- Holds a fanless 3 kW servo motor together and bolts it to a machine. Millimetres behind the mounting face; x right, y up, seen from the front.
- Machine: 130 square, pilot 110 h7 standing 5 proud, four M8 cap screws on a 145 circle, heads behind.
- Stator core: 120.1 across, 112 long, from 30; 30 N m, 110 °C.
- Front bearing 62×16 from 9.3, spring washer 2.8 high ahead of it. Shaft seal 42×7, outer face 4.5 ahead of the mounting face.
- Rear shield at 170: spigot 121 h7×5; M5 screws, 11 deep, at (34.5, 57.5) and its quarter turns; 3 mm dowel at (57.5, 34.5).
- Terminal box: body centred at 149; seat at y 63; foot 39.8 wide, from 126.08 to 168.92, on a gasket squeezed to 0.8; M3 screws at x ±12, 144.5 and 155.5; pegs at x ±12, 150; lead slot 14×6 at 159.
- Shaft load: 700 N radial, 300 N axial.
- 10,000 a year.

Heat and shaft load both leave through the flange, so flange and barrel are one aluminium casting with no joint between them. Two of the rear shield's screws and its dowel sit in solid side ribs 14 mm wide. Those would turn porous in a pressure die, so I use a gravity die with a sand core, and leave 1.2 mm of stock on machined faces, 2 to 2.5 mm in the barrel's bore.

The barrel is 129.5 mm, which leaves 1.3 mm beside an M8 head. The core sits on two 20 mm lands bored to 120, a 0.1 mm shrink fit. Aluminium outgrows steel and frees them when hot, so the bore between them is 120.2, to hold a layer of epoxy. A shoulder at 30 mm stops the core.

Six ribs outside and six inside, set between each other, tie the bearing hub to the pilot and the barrel. The terminal box's seat is milled, with 2.5 mm of wall left at the lead slot. Its screws enter behind the core, where the wall is 3.7 mm thick. The seat's front edge is at 125.5, which clears the box's foot by 0.58 mm, as at the sides. An edge at 126 would clear it by only 0.08 mm, less than castings and paint vary, so the foot could catch on it and leave the gasket loose.

The part in build123d (millimetres):

```python
"""Housing. The mounting face is z = 0 and z points ahead of it, so the brief's distances behind it are negative here."""

import math
from functools import cache
from build123d import *

FRAME = 130
FLANGE_T = 10.5
CORNER_D, CORNER_BLEND = 165, 8
BOLT_CIRCLE, BOLT_HOLE = 145, 9
PILOT_D, PILOT_H, PILOT_CHAMFER = 110, 5, 0.8
RECESS_D = 98
RECESS_Z = -6  # floor of the recess
NOSE_D, NOSE_Z = 52, 4.5  # the hub round the seal
WEBS, WEB_T, WEB_BLEND = 6, 2.4, 3
POUR_STOCK = 1.2
LEAD_IN = 0.5
EDGE_BREAK = 0.4  # round the flange face, inside the pilot and at both mouths of the bolt holes
BODY_TAPER = 0.3  # toward the rear; it is no draft, for the die opens to all four sides
RAIL_DRAFT, FLANGE_DRAFT = 2, 1  # on the side ribs' flanks and the flange's back, along the way of the die's side halves
RIB_DRAFT = 2.5
BODY_END = -170
BARREL_D = 129.5
FLAT_W, EDGE_R = 83, 2.1
RAIL_Y, RAIL_W = 34.5, 14  # the side ribs
BODY_SCREW_X = 57.5
BODY_SCREWS = [(-BODY_SCREW_X, RAIL_Y), (RAIL_Y, BODY_SCREW_X), (BODY_SCREW_X, -RAIL_Y), (-RAIL_Y, -BODY_SCREW_X)]
BODY_TAP, BODY_DRILL = 13, 16  # depths
DOWEL_AT = (BODY_SCREW_X, RAIL_Y)
DOWEL_D = 3
DOWEL_DEEP = 5
CORE_D = 116  # the bore as the sand core leaves it
REGISTER_D = 121  # for the rear shield
HUB_D, HUB_END = 72, -25.5  # round the front bearing
INNER_WEB_Z = -17
SEAT_Y, SEAT_Z, SEAT_W, SEAT_L, SEAT_R = 63, -150, 41, 49, 3.5  # the milled seat of the terminal box, open to the rear; clears the cast foot by 0.58 in front and at the sides
WINDOW_W, WINDOW_L, WINDOW_Z = 14, 6, -159  # way of the phase leads
FRONT_BEARING = (30, 62, 16)  # 6206, floating
WAVE_Z = -6.5
SEAL = (28, 42, 7)
SEAL_STOP_D = 40.6
RELIEF_D, RELIEF_Z = 52, -4  # keeps the shoulder off the inner ring
SHEET, SHEETS = 0.5, 224
STACK, STACK_Z = SHEET * SHEETS, -30
STACK_END = STACK_Z - STACK
STATOR_D = 120
SHRINK, SHRINK_LAND, BOND_T = 0.1, 20, 0.05
BOND_D = STATOR_D + SHRINK + 2 * BOND_T
POWER_Z = -149
PEG_HOLE = 3.2
BOSS_PEGS = [(side * 12, 1) for side in (1, -1)]
BOSS_SCREWS = [(x, y + side * 5.5) for x, y in BOSS_PEGS for side in (1, -1)]  # inside the gasket and behind the stack
UP = (Align.CENTER, Align.CENTER, Align.MIN)
DOWN = (Align.CENTER, Align.CENTER, Align.MAX)


def tan(degrees):
    return math.tan(math.radians(degrees))


def polar(radius, degrees):
    return radius * math.cos(math.radians(degrees)), radius * math.sin(math.radians(degrees))


def rounded_outline(points, plane=Plane.XY):
    """A closed outline through (x, y) or (x, y, corner radius)."""
    with BuildSketch(plane) as outline:
        with BuildLine():
            Polyline(*[p[:2] for p in points], close=True)
        make_face()
        for radius in sorted({p[2] for p in points if len(p) > 2}):
            corners = [p[:2] for p in points if p[2:] == (radius,)]
            fillet([v for v in outline.vertices() if any(math.dist((v.X, v.Y), c) < 1e-5 for c in corners)], radius)
    return outline.sketch


def half_section(points):
    """The outline (radius, z) of a round piece or cut."""
    return rounded_outline(points, Plane.XZ)


def drafted(sketch, length, angle):
    """The sketch drawn along Z; it narrows by the angle on its way, or widens if that is negative."""
    way = Vector(0, 0, math.copysign(1, length))
    with BuildPart() as prism:
        extrude(sketch, amount=abs(length), dir=way)
        draft(prism.faces().filter_by(Plane.XY, reverse=True), Plane(sketch.faces()[0].center(), z_dir=way), angle)
    return prism.part


def drilled(d, depth, thread=0, thread_depth=0):
    """A blind hole down from z = 0 with its drill point, and its thread at the major diameter."""
    mouth = [(thread / 2, 0), (thread / 2, -thread_depth), (d / 2, -thread_depth)] if thread else [(d / 2, 0)]
    with BuildPart() as hole:
        revolve(half_section([(0, 0), *mouth, (d / 2, -depth), (0, -depth - d / 2 * tan(20))]), Axis.Z)
    return hole.part


def webs(inner, outer, top, length, first=0):
    """The radial ribs of a casting, from their crest at z = top."""
    with BuildSketch(Plane.XY.offset(top)) as crests:
        with Locations(((inner + outer) / 2, 0)):
            Rectangle(outer - inner, WEB_T)
    with BuildPart() as web:
        add(drafted(crests.sketch, length, -RIB_DRAFT))
        fillet([e for e in web.edges().filter_by(Axis.X) if abs(e.center().Z - top) < 1e-5], WEB_T / 3)
    return [web.part.rotate(Axis.Z, first + k * 360 / WEBS) for k in range(WEBS)]


def spider():
    """The hub round the seal with the ribs of the recess, which blend into it."""
    with BuildSketch(Plane.XY.offset(NOSE_Z)) as crests:
        Circle(NOSE_D / 2)
        with PolarLocations(0, WEBS):
            Rectangle(RECESS_D / 2 + 2, WEB_T, align=(Align.MIN, Align.CENTER))
        fillet([v for v in crests.vertices() if abs(math.hypot(v.X, v.Y) - NOSE_D / 2) < 1e-4], WEB_BLEND)
    with BuildPart() as hub:
        add(drafted(crests.sketch, RECESS_Z - NOSE_Z - 1, -RIB_DRAFT))
        fillet([e for e in hub.faces().sort_by(Axis.Z)[-1].edges() if math.hypot(e.center().X, e.center().Y) < RECESS_D / 2], WEB_T / 3)
    return hub.part


def upright(y, z):
    """A place on top of the motor: Z up, Y toward the rear."""
    return Location((0, y, z), (-90, 0, 0))


def rearward(x, y, z):
    """A place on a face that looks to the rear: Z toward the rear, Y up."""
    return Location((x, y, z), (0, 180, 0))


def skin_loss(z):
    """How far the housing's taper has drawn its skin in at z."""
    return (POUR_STOCK - z) * tan(BODY_TAPER)


def body_outline(z):
    """The barrel with its two flats and four side ribs."""
    loss = skin_loss(z)
    with BuildSketch(Plane.XY.offset(z)) as outline:
        Circle(BARREL_D / 2 - loss)
        Rectangle(FLAT_W - 2 * loss, FRAME - 2 * loss)
        with Locations((0, RAIL_Y), (0, -RAIL_Y)):
            tip, half = FRAME / 2 - loss, RAIL_W / 2 - loss
            root = half + tip * tan(RAIL_DRAFT)
            Polygon((tip, half), (0, root), (-tip, half), (-tip, -half), (0, -root), (tip, -half), align=None)
        corners = [v for v in outline.vertices() if abs(v.Y) > 1]
        roots = [v for v in corners if abs(math.hypot(v.X, v.Y) - BARREL_D / 2 + loss) < 1e-4]
        fillet([v for v in corners if v not in roots], EDGE_R - loss)
        fillet(roots, 0.5 + loss)
    return outline.sketch


def flange_outline(z):
    """The square with its corners cut off and blended."""
    with BuildSketch(Plane.XY.offset(z)) as outline:
        Rectangle(FRAME, FRAME)
        Circle(CORNER_D / 2, mode=Mode.INTERSECT)
        fillet(outline.vertices(), CORNER_BLEND)
    return outline.sketch


def flange_back(x):
    """The z of the flange's back, which is drafted toward both sides."""
    return -FLANGE_T - (FRAME / 2 - abs(x)) * tan(FLANGE_DRAFT)


@cache
def housing_casting():
    """Flange and body in one casting, with stock on the faces that are machined; its ribs are too thick for a pressure die."""
    stock = POUR_STOCK
    pilot, nose, seal, relief, bearing = PILOT_D / 2 + stock, NOSE_D / 2, SEAL_STOP_D / 2 - stock, RELIEF_D / 2 - stock, FRONT_BEARING[1] / 2 - stock
    with BuildPart() as casting:
        add(drafted(flange_outline(stock), -2 * FLANGE_T, BODY_TAPER))
        back = [(x, flange_back(x)) for x in (-FRAME, 0, FRAME)]
        extrude(rounded_outline([*back, (FRAME, BODY_END), (-FRAME, BODY_END)], Plane.XZ), amount=FRAME, both=True, mode=Mode.SUBTRACT)
        add(drafted(body_outline(stock), BODY_END - 2 * stock, BODY_TAPER))
        with Locations((0, 0, stock)):
            Cone(pilot + 0.2, pilot, PILOT_H, align=UP)
        recess = [(0, PILOT_H + stock), (RECESS_D / 2, PILOT_H + stock), (RECESS_D / 2 - 0.6, RECESS_Z, 1.5), (HUB_D / 2 + 1, RECESS_Z, 1.5),
                  (HUB_D / 2 - 3, -1, 3), (nose - 1, 0.5), (0, 0.5)]
        revolve(half_section(recess), Axis.Z, mode=Mode.SUBTRACT)
        add(spider())
        core = [(0, NOSE_Z), (seal + 0.6, NOSE_Z), (seal, RELIEF_Z - stock), (relief - 0.2, RELIEF_Z - stock), (relief, WAVE_Z - stock), (bearing - 0.7, WAVE_Z - stock),
                (bearing + 0.1, HUB_END - stock), (HUB_D / 2, HUB_END - stock), (HUB_D / 2 + 0.7, -FLANGE_T, 1.5), (CORE_D / 2, -FLANGE_T, 1.5),
                (CORE_D / 2, BODY_END - stock), (0, BODY_END - stock)]
        revolve(half_section(core), Axis.Z, mode=Mode.SUBTRACT)
        add(webs(HUB_D / 2 - 1, CORE_D / 2 + 1, INNER_WEB_Z, -INNER_WEB_Z - FLANGE_T + 1, 180 / WEBS))  # between the outer ones
    return casting.part


FLANGE_CUT = [(RECESS_D / 2 - 1, PILOT_H), (PILOT_D / 2 - PILOT_CHAMFER, PILOT_H), (PILOT_D / 2, PILOT_H - PILOT_CHAMFER), (PILOT_D / 2, 0), (CORNER_D / 2 + 1, 0)]
SEAL_CUT = [(SEAL[1] / 2 + 0.3, NOSE_Z), (SEAL[1] / 2, NOSE_Z - 0.8), (SEAL[1] / 2, NOSE_Z - SEAL[2]), (SEAL_STOP_D / 2, NOSE_Z - SEAL[2]), (SEAL_STOP_D / 2, RELIEF_Z)]
STATOR_CUT = [(REGISTER_D / 2 + 0.4, BODY_END), (REGISTER_D / 2, BODY_END + 1), (REGISTER_D / 2, STACK_END - 3), (STATOR_D / 2, STACK_END - 1),
              (STATOR_D / 2, STACK_END + SHRINK_LAND), (BOND_D / 2, STACK_END + SHRINK_LAND + 1), (BOND_D / 2, STACK_Z - SHRINK_LAND - 1), (STATOR_D / 2, STACK_Z - SHRINK_LAND),
              (STATOR_D / 2, STACK_Z), (CORE_D / 2 - 1, STACK_Z)]
BEARING_CUT = [(HUB_D / 2 + 1, HUB_END), (FRONT_BEARING[1] / 2 + LEAD_IN, HUB_END), (FRONT_BEARING[1] / 2, HUB_END + LEAD_IN), (FRONT_BEARING[1] / 2, WAVE_Z),
               (RELIEF_D / 2, WAVE_Z), (RELIEF_D / 2, RELIEF_Z), (SEAL_STOP_D / 2 - 1, RELIEF_Z)]
RIM_R = RECESS_D / 2 - 0.1  # where the drafted recess meets the pilot's face
RIM_CUT = [(RIM_R + EDGE_BREAK, PILOT_H), (RIM_R, PILOT_H - EDGE_BREAK)]
BOLTS = [polar(BOLT_CIRCLE / 2, 45 + 90 * k) for k in range(4)]
BOLT_BACK = flange_back(BOLTS[0][0])

with BuildPart() as housing:
    add(housing_casting())
    revolve(half_section([*FLANGE_CUT, (FLANGE_CUT[-1][0], PILOT_H + 2), (FLANGE_CUT[0][0], PILOT_H + 2)]), Axis.Z, mode=Mode.SUBTRACT)
    revolve(half_section([(0, NOSE_Z), *SEAL_CUT, (0, RELIEF_Z)]), Axis.Z, mode=Mode.SUBTRACT)
    revolve(half_section([(0, BODY_END - 2), (FRAME, BODY_END - 2), (FRAME, BODY_END), *STATOR_CUT, (0, STACK_Z)]), Axis.Z, mode=Mode.SUBTRACT)
    revolve(half_section([(0, HUB_END - 2), (BEARING_CUT[0][0], HUB_END - 2), *BEARING_CUT, (0, RELIEF_Z)]), Axis.Z, mode=Mode.SUBTRACT)
    revolve(half_section([(RIM_R, PILOT_H), *RIM_CUT]), Axis.Z, mode=Mode.SUBTRACT)
    chamfer(housing.faces().filter_by(Plane.XY).filter_by_position(Axis.Z, -0.1, 0.1).sort_by(SortBy.AREA)[-1].outer_wire().edges(), EDGE_BREAK)
    with Locations(*BOLTS):
        CounterSinkHole(BOLT_HOLE / 2, BOLT_HOLE / 2 + EDGE_BREAK, FLANGE_T + 1, 90)
        with Locations((0, 0, BOLT_BACK + EDGE_BREAK)):
            Cone(BOLT_HOLE / 2 + 2 * EDGE_BREAK, BOLT_HOLE / 2, 2 * EDGE_BREAK, align=DOWN, mode=Mode.SUBTRACT)
    with Locations(*[rearward(x, y, BODY_END) for x, y in BODY_SCREWS]):
        add(drilled(4.2, BODY_DRILL, 5, BODY_TAP), mode=Mode.SUBTRACT)
    with Locations(rearward(*DOWEL_AT, BODY_END)):
        add(drilled(DOWEL_D - 0.2, DOWEL_DEEP + 1.5, DOWEL_D, DOWEL_DEEP), mode=Mode.SUBTRACT)
    with BuildSketch(Plane(upright(SEAT_Y, SEAT_Z))):
        RectangleRounded(SEAT_W, SEAT_L, SEAT_R)
    extrude(amount=2, mode=Mode.SUBTRACT)
    with BuildSketch(Plane(upright(SEAT_Y, WINDOW_Z))):
        SlotOverall(WINDOW_W, WINDOW_L)
    with BuildSketch(Plane(upright(SEAT_Y, POWER_Z))):
        with Locations(*BOSS_SCREWS):
            Circle(3 / 2)
        with Locations(*BOSS_PEGS):
            Circle(PEG_HOLE / 2)
    extrude(amount=-8, mode=Mode.SUBTRACT)

result = housing.part
```
